A display module is pressed from behind against the inside of a printed frame in a robot's head, and this part goes between them to keep dust out and spare the glass. The module is 143 x 228.6 mm; its raised front, 135.4 x 216.6 mm, reaches into the frame's opening of 136.4 x 217.6 mm on the same centre. The gap left for this part is 2 mm, give or take what a printed frame warps. The frame's pocket round the module is 144 x 229.6 mm. It is used indoors, and we need 100 a year.

A printed frame is never quite flat, so whatever fills the gap has to give. I use 3 mm foam squeezed to 2 mm: there is a millimetre of travel to follow the frame and still press everywhere, and the module never sits hard on one high spot.

The outline matches the module, 143 x 228.6 mm, and drops into the pocket with half a millimetre to spare. The opening matches the frame's, 136.4 x 217.6 mm, so no foam shows round the picture. That leaves strips 3.3 mm wide along the sides and 5.5 mm at the ends.

It is laser-cut from sheet, which needs no die at this number, and is glued to the frame before the display goes in, because strips this narrow won't stay in place by themselves.

The model, in CadQuery:

```python
"""Display gasket, centred on x = 0, y = 7: the origin is the middle of the robot's head, 7 mm below the display's centre."""

import cadquery as cq

SCREEN_W, SCREEN_H, SCREEN_Z = 135.4, 216.6, 7
PANEL_W = 143
PANEL_H = 228.6
GASKET_T = 3


def oblong(width, height, r=1):
    return (
        cq.Workplane("XY", origin=(0, SCREEN_Z, 0))
        .rect(width, height)
        .extrude(GASKET_T)
        .edges("|Z")
        .fillet(r)
    )


panel = oblong(PANEL_W, PANEL_H)
screen = oblong(SCREEN_W + 2 * 0.5, SCREEN_H + 2 * 0.5)

result = panel.cut(screen)
```
